To count a robot's wheel turns, this board holds a three-lead Hall sensor beside a magnet ring on the right wheel and passes its signal to a three-pin right-angle header. Measured outward from the robot's centreline and up from the axle, in mm, two 2.2 mm screws with 4.2 mm heads sit at (24.5,2.8) and (24.5,-4.6) on a mounting pad that spans 20.75 to 30.75; the sensor's 0.4 mm leads, 1.27 apart in a vertical row, centre on (43.9,-0.9), and the header's 0.64 mm square pins, 2.54 apart in a vertical row, on (17,-0.1). The wheel's inner face turns at 45.9, the supply is 5 V, the robot runs indoors, and 300 boards are needed each year.

The sensor has to sit close to the wheel, but the only support ends 13 mm short of it. The board therefore reaches out past its pad as a stiff plate: FR4, 1.6 mm thick, etched and drilled.

It is 30 mm long, from 15 to 45 mm off the centreline. That leaves 0.9 mm to the turning wheel and 2 mm of board beyond the header's pins. The height of 13.4 mm follows from the screws: two heads 7.4 mm apart take 11.6 mm, which leaves 0.9 mm at each edge.

Hole sizes follow what passes through them. The sensor's leads get 0.7 mm, the header's pins, 0.9 mm over their corners, get 1 mm, and the screws get 2.4 mm. The corners are rounded to 1 mm for handling.

The part in build123d (millimetres):

```python
"""Encoder board. The origin is the middle of its front face, 30 mm outward from the robot's centreline and 0.9 mm below the axle.
x points outward, y up and z to the robot's rear; the sensor stands on the front, the header on the back."""

from build123d import *

TAPPING_HOLE = 2.4
PITCH = 2.54
PIN_HOLE = 1
BOARD_T = 1.6
ENCODER_SIZE = (30, 13.4)
ENCODER_CORNER = 1
HALL_HOLE = 0.7
ENCODER_SCREWS, ENCODER_HEADER_AT = [(-5.5, -3.7), (-5.5, 3.7)], (-13, 0.8)
HALL_AT, HALL_PITCH = (13.9, 0), 1.27  # on the board's front, 2 mm from the ring


def row(ways, pitch=PITCH):
    """Offsets of evenly spaced pins from their middle."""
    return [(k - (ways - 1) / 2) * pitch for k in range(ways)]


def along_y(at, ways, pitch=PITCH):
    return [(at[0], at[1] + d) for d in row(ways, pitch)]


ENCODER_PINS = {"U1": along_y(HALL_AT, 3, HALL_PITCH)[::-1], "J1": along_y(ENCODER_HEADER_AT, 3)}

with BuildPart() as board:
    with BuildSketch():
        RectangleRounded(*ENCODER_SIZE, ENCODER_CORNER)
        for holes, d in ((ENCODER_SCREWS, TAPPING_HOLE), (ENCODER_PINS["U1"], HALL_HOLE), (ENCODER_PINS["J1"], PIN_HOLE)):
            with Locations(*holes):
                Circle(d / 2, mode=Mode.SUBTRACT)
    extrude(amount=BOARD_T)

result = board.part
```
